A rail-mounted timer needs its front housing, at most 24 mm wide. Heights count from the rail's face, places from the device's middle.

It slides over a finished board, 1.6 mm thick, which stands on edge with its faces at x -6.3 and -7.9 and its top at 73.5. A base 19.9 x 82.5 mm closes the back; its end barbs, 8 mm wide, catch at height 9.5. Eight wire clamps, 4 x 5 mm and 8 high, stand on height 48 at y ±38, x ±2.5 and ±7.5. The seats under them have slots between neighbouring clamps, 1 mm wide and 2.6 mm deep. Their screws have 3.6 mm heads and must not fall out. Wires with 1.8 mm ferrules enter from both ends.

A 6 mm knob at the centre and four 2 mm LEDs at y -17.5, pitch 3.8, stand out to height 79. Neighbouring clamps may differ by 240 V. Production is 500 a year.

The shape follows what it covers: a stepped hood 22.5 mm wide and 85 long, with shoulders at height 62 over the clamps and a nose at 78, from which knob and LEDs stand out by 1 mm. Thin walls with many openings call for moulding, and flame-retardant PA6 suits live parts. Walls are 1.1 mm.

Each clamp gets a cell. Cross ribs leave it 0.1 mm at front and back. Between neighbours, only 1 mm apart, hangs a barrier 0.9 mm thick at its root. It runs 2.4 mm below the clamps' floor, so the path round it is longer than the gap.

Screwdriver holes are 3.3 mm, smaller than the 3.6 mm heads, and so trap the screws. Wire holes are 3 x 5 mm. Two forks under the nose take the board's edge as the hood slides on. Two slides form the wire holes and the barbs' windows in the end walls; everything else draws straight.

The model, in CadQuery:

```python
"""Timer case."""

import cadquery as cq


class Clamp:
    def __init__(self, w, l, t, head):
        self.w, self.l, self.t, self.head = w, l, t, head


class Module:
    def __init__(self, w, steps, clamp, terminals, dials, lamps, board_x):
        self.w, self.steps, self.clamp, self.terminals = w, steps, clamp, terminals
        self.dials, self.lamps, self.board_x = dials, lamps, board_x


DRAFT = 0.5
SMALL_CLAMP = Clamp(4, 5, 0.5, 3.6)
NOSE = 45
MODULE_WALL = 1.1
BOARD_T = 1.6
BARB_Z = 9.5
BARB_W = 8
CLAMP_SINK = 14
BOARD_SINK = 4.5
LED_D = 2
WIRE_HOLE_H = 5.5
BARRIER_DROP = 2.4
TIMER = Module(22.5, ((42.5, 62), (31, 78)), SMALL_CLAMP, tuple((5 * (n - 1.5), 38, 0) for n in range(4)),
               ((0, 0, 6),), tuple((3.8 * (n - 1.5), -17.5) for n in range(4)), -6.3)
SIDES = (1, -1)


def level_plane(z):
    return cq.Workplane("XY", origin=(0, 0, z))


def hanging_plane(z):
    """A workplane at height z that extrudes downward."""
    return cq.Workplane(cq.Plane((0, 0, z), (1, 0, 0), (0, 0, -1)))


def module_face(module):
    return module.steps[-1][1]


def stepped_hood(module, inset=0):
    face = module_face(module) - inset
    hood = (
        cq.Workplane("XY")
        .rect(module.w - 2 * inset, 2 * (module.steps[0][0] - inset))
        .extrude(face, taper=DRAFT)
    )
    for (_, level), (half, _) in zip(module.steps, module.steps[1:]):
        hood = hood.cut(
            hanging_plane(face)
            .pushPoints([(0, side * (4 * half - inset) / 2) for side in SIDES])
            .rect(2 * module.w, 2 * half + inset)
            .extrude(face - (level - inset), taper=DRAFT)
        )
    return hood


def module_case(module):
    """A stepped hood that slides over the finished board. Ribs under each step make a cell for each clamp."""
    c, face, end = module.clamp, module_face(module), module.steps[0][0]
    across = module.w - 1.6
    case = stepped_hood(module).cut(stepped_hood(module, MODULE_WALL))

    for step, (half, top) in enumerate(module.steps[:-1]):
        screws = [(x, y) for x, y, n in module.terminals if n == step]
        y, roof, sill = screws[0][1], top - MODULE_WALL, top - CLAMP_SINK

        ribs = (
            hanging_plane(roof)
            .pushPoints([(0, side * (y + a * (c.l / 2 + 0.6))) for side in SIDES for a in SIDES])
            .rect(across, 1)
            .extrude(roof - (sill + WIRE_HOLE_H + 0.5), taper=DRAFT)
        )
        case = case.union(ribs)

        y0, y1 = y - c.l / 2 - 1.9, half - 0.7
        for (left, _), (right, _) in zip(screws, screws[1:]):
            barriers = (
                hanging_plane(roof)
                .pushPoints([((left + right) / 2, side * (y0 + y1) / 2) for side in SIDES])
                .rect(right - left - c.w - 0.1, y1 - y0)
                .extrude(roof - (sill - BARRIER_DROP), taper=DRAFT)
            )
            case = case.union(barriers)

        wire_holes = (
            cq.Workplane("XY")
            .pushPoints([(x, side * (y + end) / 2, sill + (c.t + WIRE_HOLE_H) / 2) for x, _ in screws for side in SIDES])
            .box(c.w - 2 * c.t, end - y, WIRE_HOLE_H - c.t)
        )
        screw_holes = (
            level_plane(roof)
            .pushPoints([(x, side * y) for x, _ in screws for side in SIDES])
            .circle((c.head - 0.3) / 2)
            .extrude(MODULE_WALL)
        )
        case = case.cut(wire_holes).cut(screw_holes)

    # Two forks take the board's edge
    fork_end = module.board_x + 1.3
    forks = (
        hanging_plane(face - MODULE_WALL)
        .pushPoints([((fork_end - across / 2) / 2, side * 9) for side in SIDES])
        .rect(fork_end + across / 2, 1)
        .extrude(BOARD_SINK + 2 - MODULE_WALL, taper=DRAFT)
    )
    board_slot = (
        level_plane(face - BOARD_SINK - 2)
        .center(module.board_x - BOARD_T / 2, 0)
        .rect(BOARD_T + 0.3, NOSE / 2)
        .extrude(2.1, taper=3)
    )
    case = case.union(forks).cut(board_slot)

    barb_window = cq.Workplane("XY", origin=(0, 0, BARB_Z + 1.25)).box(BARB_W + 0.2, 2 * end, 2.5)
    lamp_holes = (
        level_plane(face - MODULE_WALL)
        .pushPoints(module.lamps)
        .circle((LED_D + 0.2) / 2)
        .extrude(MODULE_WALL)
    )
    case = case.cut(barb_window).cut(lamp_holes)

    for x, y, d in module.dials:
        dial_hole = level_plane(face - MODULE_WALL).center(x, y).circle((d + 0.3) / 2).extrude(MODULE_WALL)
        marks = (
            level_plane(face - 0.2)
            .center(x, y)
            .polarArray(0.78 * d, -45, 45, 7, fill=False)
            .rect(0.25 * d, 0.4)
            .extrude(0.2)
        )
        case = case.cut(dial_hole).cut(marks)
    return case


def make_timer_case():
    groove = level_plane(module_face(TIMER) - 0.3).center(0, -24.5).rect(TIMER.w, 1.2).extrude(0.3)
    return module_case(TIMER).cut(groove)


result = make_timer_case()
```
